Behind a gripper's 2 mm end plate, something must hold the junction board with its cable outlet, and give the outer cap its threads. Datum: centre of the cap's screw pattern on the plate's inner face, x outward, z up.
- Cap: M3 screws on a 22 square, through the plate.
- Plate: two countersunk M2.5 holes at y = ±4, z = 8.75, and a window 22 wide from z = -5.95 to 2.35.
- Body recess behind the plate: 30 wide, 29.5 high, 5.5 deep; beyond it a room 30 wide.
- Board: level, top face at z = -2.15, M2 holes at x = ±9, y = ±8. Where it passes the recess it is 10.8 wide. A socket 9.4 wide sits on it at x = -9.
- The customer's plug is pushed up and pulled down at x = 9, outside the plate.
- The board must stay put when the cap is off. 1,200 a year.

The plug's forces act outside the plate while the fixing is inside, so the piece is a yoke with two arms reaching through the window. Two M2.5 screws hold it to the plate, whatever happens to the cap.

The yoke is 28 square and 5 thick. That gives the cap's M3 screws ten turns of thread, where the 2 mm plate alone would give four. A slot 11.5 wide, open at the bottom, lets the board's narrow part through.

The arms are 4.5 wide, 4 high and 23 long, and lie on top of the board with the same 11.5 between them, so the socket fits in the gap. Pushing the plug in presses the board against the arms. Pulling it out loads the M2 screws, two of which stand right beside the outlet.

I mill it from 6061-T6, mostly from the plate's side, with the inner arms cut from behind.

CAD program (build123d, mm):

```python
"""Board carrier. A yoke screwed behind the end plate: it takes the cap's screws, and the board hangs under its arms.

The origin is the brief's datum, but the part lies on its back: x, y and z here are the brief's y, z and x.
CAP_Z, CARRIER_SCREWS, ARM_X, BOARD_X and BOARD_Z are places in the whole gripper, x from its middle and z from its base.
"""

from build123d import *

LENGTH = 110
PLATE = 2  # the end plate's thickness
HALF = LENGTH / 2 - PLATE  # the housing's end faces
CAP_Z = 25.25
CAP_PITCH = 22
CARRIER_S, CARRIER_R, CARRIER_T, CARRIER_GAP, CARRIER_BAR = 28, 3, 5, 11.5, 11
CARRIER_SCREWS = [(-4, 34), (4, 34)]  # in the end plate, under the cap
ARM_X, ARM_W, ARM_H = (42, 65), 4.5, 4  # two arms lie on the board, and take the plug's push and pull
BOARD_X, BOARD_Z, BOARD_T = 44, 21.5, 1.6  # its screws place it
OUTLET_X = 18
BOARD_SCREWS = [(x, s * (CARRIER_GAP + ARM_W) / 2) for x in (0, OUTLET_X) for s in (-1, 1)]
DOWN = (Align.CENTER, Align.CENTER, Align.MAX)


def front_face(y):
    return Plane.XZ.offset(-y)


def bore(d, depth, lead_in=0):
    """A hole down from each of the present locations."""
    Cylinder(d / 2, depth, align=DOWN, mode=Mode.SUBTRACT)
    if lead_in:
        Cone(d / 2, d / 2 + lead_in, lead_in, align=DOWN, mode=Mode.SUBTRACT)


def window(x0, x1, y0, y1, r=0):
    """A rectangle between limits, with corners of radius r."""
    with BuildSketch() as outline:
        with Locations(((x0 + x1) / 2, (y0 + y1) / 2)):
            if 2 * r >= min(x1 - x0, y1 - y0) - 1e-6:
                SlotOverall(max(x1 - x0, y1 - y0), 2 * r, rotation=90 * (y1 - y0 > x1 - x0))
            elif r:
                RectangleRounded(x1 - x0, y1 - y0, r)
            else:
                Rectangle(x1 - x0, y1 - y0)
    return outline.sketch


def carrier_yoke():
    with BuildSketch() as yoke:
        RectangleRounded(CARRIER_S, CARRIER_S, CARRIER_R)
        add(window(-CARRIER_GAP / 2, CARRIER_GAP / 2, -CARRIER_S, CARRIER_S / 2 - CARRIER_BAR, CARRIER_R + 0.25), mode=Mode.SUBTRACT)
    return yoke.sketch


def carrier_arms():
    with BuildSketch() as arms:
        with Locations((0, BOARD_Z + BOARD_T + ARM_H / 2 - CAP_Z)):
            with GridLocations(CARRIER_GAP + ARM_W, 0, 2, 1):
                Rectangle(ARM_W, ARM_H)
    return arms.sketch


with BuildPart() as carrier:
    extrude(carrier_yoke(), -CARRIER_T)
    extrude(Plane.XY.offset(ARM_X[0] - HALF) * carrier_arms(), ARM_X[1] - ARM_X[0])
    with GridLocations(CAP_PITCH, CAP_PITCH, 2, 2):
        bore(3, CARRIER_T)
    with Locations(*[(y, z - CAP_Z) for y, z in CARRIER_SCREWS]):
        bore(2.5, CARRIER_T)
    with Locations(*[front_face(BOARD_Z + BOARD_T - CAP_Z) * Pos(y, BOARD_X + x - HALF) for x, y in BOARD_SCREWS]):
        bore(2, ARM_H)

result = carrier.part
```
